In a server lift's floor brake, a 20 mm pedal shaft turns 35 degrees and drives two links through a lever near each end. Design that lever. From the shaft's axis, the link's rod end, with a 10 mm bore, is bolted on at a radius of 80 mm. It starts 126 degrees below the forward horizontal and finishes at 91 degrees, almost straight down. A vertical steel bulkhead faces the shaft 46 mm ahead, and the lever itself must end the stroke against it. A hard push of 500 N on the pedal puts 128 Nm into the shaft, shared by the two levers. 800 a year, indoors.

The lever turns with the shaft, passes its torque to the link and acts as the end stop. It is laser cut from 9.53 mm S355 plate, drilled, tapped, welded to the shaft and painted with it.

The body tapers from 37.9 mm deep at the shaft to 29.6 mm at the link. Across the shaft hole, 64 Nm over about 1,900 mm³ gives 34 MPa. The shaft hole is 20.3 mm, and the rod end's bolt screws into an M10 thread at 80 mm, so no nut is needed behind.

For the stop, a round nose of 19.8 mm radius stands out on the forward edge. At 35 degrees it touches the bulkhead 48 mm below the shaft, with about 64 / 0.048 = 1.3 kN. Being round, it meets the flat face without a corner digging in.

The model, in FreeCAD:

```python
"""Brake lever. Its nose meets the bulkhead at the end of the stroke, close to the shaft's pivot.

Drawn with the shaft's axis at the origin and the link along +x; LEVER_ANGLE turns it to the start of its stroke.
BULKHEAD_X and SHAFT_AT (forward, up) count from the lift's own datum.
"""

from math import cos, radians, sin
import FreeCAD as App
import Part
from FreeCAD import Vector

T10 = 9.53


def turned_by(point, angle):
    a = radians(angle)
    return point[0] * cos(a) - point[1] * sin(a), point[0] * sin(a) + point[1] * cos(a)


def upright_edges(shape):
    return [e for e in shape.Edges if e.BoundBox.ZLength > T10 / 2]


BULKHEAD_X = 266
SHAFT_AT = (220, 200)
SHAFT_D = 20
PEDAL_TURN = 35
LEVER = 80
LEVER_ANGLE = -126
LEVER_NOSE = (48, 27)
LEVER_TAP = 10  # M10, tapped through

nose_radius = BULKHEAD_X - SHAFT_AT[0] - turned_by(LEVER_NOSE, LEVER_ANGLE + PEDAL_TURN)[0]

nose = Part.makeCylinder(nose_radius, T10, Vector(*LEVER_NOSE, -T10 / 2))

outline = [(-20, -20), (LEVER + 15, -14), (LEVER + 15, 14), (-20, 20), (-20, -20)]
lever = Part.Face(Part.makePolygon([Vector(x, y, -T10 / 2) for x, y in outline])).extrude(Vector(0, 0, T10))
lever = lever.makeFillet(16, [e for e in upright_edges(lever) if e.CenterOfMass.x < 0])
lever = lever.makeFillet(11, [e for e in upright_edges(lever) if e.CenterOfMass.x > LEVER])
lever = lever.fuse(nose).removeSplitter()

# the two inner corners where the nose meets the lever's upper edge
inner_corners = [
    e for e in upright_edges(lever)
    if 20 < e.CenterOfMass.x < LEVER and 10 < e.CenterOfMass.y < 20
]
lever = lever.makeFillet(4, inner_corners)

shaft_bore = Part.makeCylinder(SHAFT_D / 2 + 0.15, 2 * T10, Vector(0, 0, -T10))
tapped_hole = Part.makeCylinder(LEVER_TAP / 2, 2 * T10, Vector(LEVER, 0, -T10))

result = lever.cut(shaft_bore).cut(tapped_hole)
Part.show(result)
```
